- Closes the access opening in the top of a steel cable duct, above a small circuit board and an earth stud.
- The opening is 110 mm along the duct and 130 mm across, with 8 mm corners. Its centre is the datum.
- Six M3 threads in the duct's top: 62.5 mm either way along the duct, at −50, 0 and 50 mm across.
- The duct is 148 mm wide, with 3 mm radii on its long edges. A flange stands 8 mm proud of the top, 74 mm from the datum.
- Indoors, near the floor, where it may be stepped on. Opened only for service.
- 10 a year.

A flat plate does this job. It is laser-cut from 3 mm S235, thick enough to feel firm under a shoe over a 110 mm gap, and needs no folding.

The plate measures 140 × 142 mm. Along the duct it laps the opening by 15 mm at each end, which gives the screws their land and stays 4 mm short of the flange. Across the duct it stops where the edge radii begin, so it lies flat; the lap there is only 6 mm. That is too narrow for screws, and explains why all six sit in the two end strips. The 3.4 mm holes give M3 screws some play, and the 4 mm corners leave no sharp points. The edges come off the laser square, and must be deburred.

CAD program (CadQuery, mm):

```python
"""Duct cover. Over the limit board and the earth stud."""

import cadquery as cq

BOX_W = 148
BOX_R = 3
DUCT_WALL = 3
ACCESS_L = 110
ACCESS_LAP = 15
ACCESS_SCREWS = [(way * (ACCESS_L + ACCESS_LAP) / 2, y) for way in (-1, 1) for y in (-50, 0, 50)]
CLEARANCE = {3: 3.4, 4: 4.5, 5: 5.5, 6: 6.6, 8: 9, 10: 11, 12: 13.5}

half_l, half_w = ACCESS_L / 2 + ACCESS_LAP, BOX_W / 2 - BOX_R
cover = (
    cq.Workplane("XY")
    .box(2 * half_l, 2 * half_w, DUCT_WALL, centered=(True, True, False))
    .edges("|Z")
    .fillet(4)
    .faces(">Z")
    .workplane(origin=(0, 0, DUCT_WALL))
    .pushPoints(ACCESS_SCREWS)
    .hole(CLEARANCE[3])
)

result = cover
```
